A café robot serves cold drinks, and its arm needs something to carry the cup. The datum is the arm's tool face, which stands upright; its axis is level.

- Tool face: four M6 threads on a 50 mm circle at 45°, a 31.5 mm bore 6 mm deep, and a 6 mm pin on that circle, straight up, standing 5.6 mm out. M6 × 14 countersunk screws are used.
- Cup: 100 mm across the rim, 87.5 mm just under it, tapering to 58 mm; 141 mm high; 0.5 kg full.
- The cup's axis is 164 mm from the tool face, and its rim rests 26 mm below the tool axis, where the serving points expect it.
- The cup goes in from above and the customer lifts it out.
- It can be fitted one way up only.
- Splashed with drinks and wiped daily. The yearly need is 150.

The cup hangs by its rim in a ring of 88 mm bore and 97 mm outside. That leaves 0.25 mm of play round the cup, and 4.5 mm of ring under the rim. Nothing closes over it, so it lifts straight out.

A bar 14 mm wide steps down from the tool axis to the ring. The full cup weighs 4.9 N, and at the start of the level part, 109 mm from the cup's axis, the section is 14 × 14.6 mm: 530 / 497 = 1.1 MPa. That leaves plenty for starts, stops and knocks.

The root is a 52 mm square plate, 6 mm thick, with countersinks beside the bar. A 31.2 mm spigot centres it in the tool face, and an ear takes the pin, so it fits one way only.

Plate, cranked bar and ring come out as one piece when printed in PA12 powder, with no mould and no joints to trap syrup. It is dyed dark grey. The bare print is rough and slightly porous and would itself hold syrup, so after dyeing it must be vapour-smoothed to wipe clean.

The model, in build123d:

```python
"""Cup holder. x runs out from the tool face, z is up."""

import math
from collections import namedtuple
from build123d import *

LEAD = 0.5  # lead-in chamfer
Thread = namedtuple("Thread", "pitch clear head sink")
THREADS = {2: Thread(0.4, 2.4, 3.8, 4.5), 2.5: Thread(0.45, 2.9, 4.5, 5), 3: Thread(0.5, 3.4, 5.5, 6), 4: Thread(0.7, 4.5, 7, 7.5),
           5: Thread(0.8, 5.5, 8.5, 9.5), 6: Thread(1, 6.6, 10, 11), 8: Thread(1.25, 9, 13, 14)}
Screws = namedtuple("Screws", "size length count pcd start", defaults=(0,))  # a ring of screws


def polar(radius, degrees):
    return radius * math.cos(math.radians(degrees)), radius * math.sin(math.radians(degrees))


TOOL_BORE = 31.5
TOOL_PIN = (6, 12)
TOOL_SCREWS = Screws(6, 14, 4, 50, 45)  # ISO 9409-1-50-4-M6
ROOT, ROOT_THICK, ROOT_CORNER, ROOT_SINK, ROOT_SPIGOT, ROOT_EAR = 52, 6, 8, 14, 4, 12  # plate on the tool face
BAR_WIDTH, BAR_HIGH, CRANK_FROM, CRANK_TO = 14, 22, 18, 55
RING_OUT, RING, RING_TOP, RING_HIGH = 164, (97, 88), -26, 11
UP = (Align.CENTER, Align.CENTER, Align.MIN)
FLIP = Rot(180, 0, 0)


def section(*corners):
    """Half section of a turned piece, from corners (diameter, z) or (diameter, z, chamfer)."""
    with BuildSketch(Plane.XZ) as sketch:
        Polygon(*[(c[0] / 2, c[1]) for c in corners], align=None)
        for d, z, size in (c for c in corners if len(c) == 3):
            chamfer(sketch.vertices().sort_by_distance((d / 2, z, 0))[0], size)
    return sketch.sketch


def ring(screws, z=0, back=False):
    """Places of a ring of screws on the face at z; back: they go in toward +z."""
    spots = [Pos(*polar(screws.pcd / 2, screws.start + 360 * k / screws.count), z) for k in range(screws.count)]
    return [spot * FLIP for spot in spots] if back else spots


def countersinks(places, size, diameter, depth):
    """Clearance holes for ISO 10642 screws."""
    clear = THREADS[size].clear
    with BuildPart(mode=Mode.PRIVATE) as sink:
        revolve(section((0, 0.5), (diameter + 1, 0.5), (clear, (clear - diameter) / 2), (clear, -depth), (0, -depth)), Axis.Z)
    with Locations(*places):
        add(sink.part, mode=Mode.SUBTRACT)


half, low, reach = BAR_HIGH / 2, RING_TOP - RING_HIGH, RING_OUT - RING[1] / 2
with BuildPart() as holder:
    with BuildSketch(Plane.XZ) as side:
        Polygon((0, half), (0, -half), (CRANK_FROM - 5, -half), (CRANK_TO - 7, low - 4), (reach, low), (reach, RING_TOP), (CRANK_TO, RING_TOP), (CRANK_FROM, half), align=None)
        fillet(side.vertices().filter_by(lambda v: 0 < v.X < reach - 1), 10)
    extrude(amount=BAR_WIDTH / 2, both=True)
    with Locations((RING_OUT, 0, low)):
        Cylinder(RING[0] / 2, RING_HIGH, align=UP)
        Cylinder(RING[1] / 2, RING_HIGH, align=UP, mode=Mode.SUBTRACT)
    fillet([e for e in holder.edges().filter_by(Axis.Z) if abs(abs(e.center().Y) - BAR_WIDTH / 2) < 0.01 and e.center().X > CRANK_TO + 20], 15)
    with BuildSketch(Plane.YZ):
        RectangleRounded(ROOT, ROOT, ROOT_CORNER)
        with Locations((0, TOOL_SCREWS.pcd / 2)):  # takes the ISO 9409-1 pin, so that it goes on one way only
            Circle(ROOT_EAR / 2)
            Circle(TOOL_PIN[0] / 2 + 0.1, mode=Mode.SUBTRACT)
    extrude(amount=ROOT_THICK)
    with BuildSketch(Plane.YZ):  # centres in the ISO 9409-1 bore
        Circle(TOOL_BORE / 2 - 0.15)
    extrude(amount=-ROOT_SPIGOT)
    chamfer(holder.faces().sort_by(Axis.X)[0].edges(), LEAD)
    countersinks([Rot(0, 90, 0) * p for p in ring(TOOL_SCREWS, ROOT_THICK)], TOOL_SCREWS.size, ROOT_SINK, ROOT_THICK)

result = holder.part
```
